This gear drives a robot's carriage along a fixed rack of module 2 and 20 degrees, with up to 1135 N at the teeth and at up to 750 rpm, reversing every few seconds in an open, oily and dusty place. It sits on a reducer's upright shaft, 20 mm in diameter and 34 mm long below its shoulder, with a 6 mm key from 4.5 to 29.5 mm below that shoulder; the rack's teeth lie from 11 to 36 mm below it, with their pitch line 24 mm from the shaft's axis. The reducer is lowered into place with the gear already on, through a 60 mm bore, and 300 are needed a year.

A pitch line 24 mm from the axis and module 2 give 24 teeth. The tip circle is then 52 mm, which passes the 60 mm bore.

The teeth are 22 mm wide and lie wholly within the rack's 25 mm. By the Lewis formula the root sees 1135 / (22 × 2 × 0.34) = 76 MPa, which C45 carries easily. Wear in the dust is the harder test, so the teeth are induction hardened after hobbing. They are thinned by 0.08 mm for running play.

A hub of 34 mm diameter and 12 mm length fills the rest of the shaft. It gives an M5 set screw 7 mm of wall, so a 6 mm screw ends below the surface, and it leaves about 4 mm over the keyway. The blank is turned and the keyway broached. The bore is ground after hardening, so the gear runs true.

The model, in CadQuery:

```python
"""Traverse pinion. z runs up from the toothed end, level with the shaft's lower end; the shaft's shoulder is at z = 34."""

import math
import cadquery as cq

module, teeth, width, hub_d, hub_l, bore, key = 2, 24, 22, 34, 12, 20, 6
BACKLASH = 0.08

pitch_radius = module * teeth / 2
tooth_pitch = math.pi * module
keyway_top = (bore + key) / 2 - 0.2  # DIN 6885


def tooth_outline():
    """Involute teeth of 20 degrees, the first on +x."""
    r, angle = pitch_radius, math.radians(20)
    base, root, tip = r * math.cos(angle), r - 1.25 * module, r + module
    involute = lambda a: math.tan(a) - a
    half = lambda at: (tooth_pitch / 2 - BACKLASH) / (2 * r) + involute(angle) - involute(math.acos(min(base / at, 1)))
    radii = [base + (tip - base) * f for f in (0, 0.1, 0.3, 0.6, 1)]
    polar = lambda at, a: (at * math.cos(a), at * math.sin(a))
    step = 2 * math.pi / teeth
    sketch = cq.Workplane("XY").moveTo(*polar(root, -half(base)))
    for k in range(teeth):
        mid = k * step
        rising = [polar(at, mid - half(at)) for at in radii]
        falling = [polar(at, mid + half(at)) for at in reversed(radii)]
        sketch = (
            sketch.lineTo(*rising[0])
            .spline(rising[1:], includeCurrent=True)
            .threePointArc(polar(tip, mid), falling[0])
            .spline(falling[1:], includeCurrent=True)
            .lineTo(*polar(root, mid + half(base)))
            .threePointArc(polar(root, mid + step / 2), polar(root, mid + step - half(base)))
        )
    return sketch.close()


set_screw_z = width + hub_l / 2

top = width + hub_l
hub = cq.Workplane("XY", origin=(0, 0, width)).circle(hub_d / 2).extrude(hub_l)
keyway = cq.Workplane("XY").box(keyway_top, key, top, centered=(False, True, False))
set_screw = cq.Workplane("XZ", origin=(0, 0, set_screw_z)).circle(5 / 2).extrude(-hub_d)

wheel = (
    tooth_outline()
    .extrude(width)
    .union(hub)
    .faces(">Z")
    .workplane()
    .hole(bore)
    .faces(">Z")
    .edges()
    .chamfer(0.5)
    .cut(keyway)
    .cut(set_screw)
)

result = wheel
```
